- Last stop of a robot's shoulder joint: it catches a steel pin at the end of a curved groove.
- The groove is 18 mm wide and 16 mm deep, on a radius of 82 mm, with a half-round end.
- Datum: the pin's centre at first touch. The centre of the groove's end lies 20 mm further along the arc.
- The pin is 16 mm across and reaches 14.5 mm into the groove.
- At the joint's peak torque it pushes with 5.5 kN, and must stop within 2.5° of first touch.
- The hardest hit to catch is the arm's rated load at a quarter of full speed: 13 J, and up to 7 kN. The buffer does not stop it from full speed.
- The groove's open side faces another casting, 2 mm away.
- It is hit rarely, and replaced after each hit.
- 1,000 a year.

The pin presses with 5,500 / (16 × 14.5) = 24 MPa, and in the hardest hit with 7,000 / (16 × 14.5) = 30 MPa. A soft rubber would squeeze out, so I use polyurethane of 95 Shore A and let the groove confine it.

One end is hollowed to the pin's 16 mm, which spreads the first touch over most of its width. The other end fills the groove's round end. Between them lie about 21 mm of rubber. The allowed 2.5° is 82 × 0.0436 = 3.6 mm, or 17% of that length.

Rubber hardly loses volume, so it needs somewhere to go: the buffer is 16 mm wide in the 18 mm groove, with 1 mm free on each side. It can also swell 2 mm out of the open side, up to the other casting. As these gaps fill it stiffens, and the pin is held. At 2.5° the pin has pushed aside 16 × 14.5 × 3.6 = 835 mm³, but the side gaps take about 570 and the open side about 670, so they are not yet full. With room left to swell, 95 Shore A bears only about 10 MPa at 17%. Over the buffer's 16 × 16 mm that is 2.6 kN, less than half of the 5.5 kN push, so as drawn it does not stop the pin within 2.5°.

It must be cut from a harder polyurethane. To take 13 J in 3.6 mm, the force has to climb evenly to about 7 kN, which is 7,000 / (16 × 16) = 27 MPa at 17%. That calls for about 65 Shore D. Whether this grade stops the pin within 2.5° must be tested, under the steady push and in the 13 J hit.

It is as thick as the groove is deep, so it is cut from 16 mm sheet in one flat outline. It is glued in, and can be scraped out after a hit, once the castings are apart.

CAD program (CadQuery, mm):

```python
"""J2 buffer. The origin lies on the shoulder joint's axis, at mid-thickness; the pin's centre at first touch is at (82, 0)."""

import math
import cadquery as cq


def polar(radius, angle):
    return radius * math.cos(math.radians(angle)), radius * math.sin(math.radians(angle))


STOP_RADIUS, STOP_DEPTH = 82, 16
STOP_PIN = (16, 38)
STOP_GROOVE = 18
BUFFER_L = 20

r, half, arc = STOP_RADIUS, STOP_PIN[0] / 2, math.degrees(BUFFER_L / STOP_RADIUS)

ring = cq.Workplane("XY").circle(r + half).circle(r - half).extrude(STOP_DEPTH / 2, both=True)
end = cq.Workplane("XY").center(*polar(r, arc)).circle(STOP_GROOVE / 2).extrude(STOP_DEPTH / 2, both=True)
pin = cq.Workplane("XY").center(r, 0).circle(half).extrude(STOP_DEPTH, both=True)

buffer = (
    cq.Workplane("XY")
    .polyline([(0, 0), polar(2 * r, arc / 4), polar(2 * r, arc)])
    .close()
    .extrude(STOP_DEPTH / 2, both=True)
    .union(end)
    .intersect(ring)
    .cut(pin)
)

result = buffer
```
